The satellite's propellant tank is a near-sphere of two domes on a machined titanium ring. Design the dome.

Datum is the tank's centre line. The ring's lip has a bore of 476 mm. Its wall will be machined to match yours, and the joint must be smooth inside so that it can be X-rayed. At the pole sits a titanium pipe fitting with a 15.8 mm spigot and a 36 mm flange, which needs a flat to stand on. The lagging begins 242 mm from the centre of the lip's end face, with a 0.3 mm heater foil under it.

The tank holds 42 kg of hydrazine under gas at 20 bar, so each dome should enclose at least 25 litres. It is filled once and stays under pressure for years. We build one tank a year, which makes two domes.

Hydrazine and a titanium ring point to titanium, and for two pieces a year spinning over a mandrel needs the least tooling. Grade 2 is ductile enough to be spun in two stages with an anneal between.

The inside is a hemisphere of 238 mm radius, flush with the ring's lip, and holds about 28 litres. With a wall of 2.28 mm the membrane stress is 2 MPa x 238 / (2 x 2.28) = 104 MPa, against a yield of about 275. The outer radius of 240.3 mm stays under the lagging.

At the pole the sphere runs through a 20 mm fillet into a flat of about 24 mm radius, with a 16 mm hole for the fitting. This flat is the weak spot: taken as a clamped disc of 25 mm radius, it sees about 180 MPa of bending, and with the membrane's 104 MPa about 284 at its edge, which is above yield. So the fitting's flange has to stiffen it, and must be welded to the flat all round its rim. That leaves a ring 7 mm wide to bend, under a shear of 2 MPa x 25 / 2 = 25 N/mm: 6 x (25 x 7 / 2) / 2.28² = 101 MPa, or about 205 with the membrane stress. A proof test has to confirm it, along with any thinning from spinning.

The model, in build123d:

```python
"""Tank dome."""

import math
from functools import cache
from build123d import *

TANK_R = 238
TANK_SHEET = 2.28
TANK_POLE = 25
TANK_HOLE = 16
TANK_DEPTH = math.sqrt(TANK_R**2 - TANK_POLE**2)


def spun_section(mandrel, thickness):
    """The wall that lies outside a mandrel's line."""
    with BuildSketch(Plane.XZ) as sketch:
        with BuildLine():
            add(mandrel)
            offset(amount=thickness, side=Side.RIGHT)
        make_face()
    return sketch.sketch


def tank_mandrel():
    with BuildLine() as line:
        Line((TANK_HOLE / 2, 0), (TANK_POLE, 0))
        CenterArc((0, TANK_DEPTH), TANK_R, math.degrees(math.asin(TANK_POLE / TANK_R)) - 90, 90 - math.degrees(math.asin(TANK_POLE / TANK_R)))
        fillet(line.vertices().sort_by_distance((TANK_POLE, 0, 0))[0], 20)
    return line.line


@cache
def make_tank_dome():
    """104 MPa at 20 bar."""
    with BuildPart() as dome:
        revolve(spun_section(tank_mandrel(), TANK_SHEET), Axis.Z)
    return dome.part


result = make_tank_dome()
```
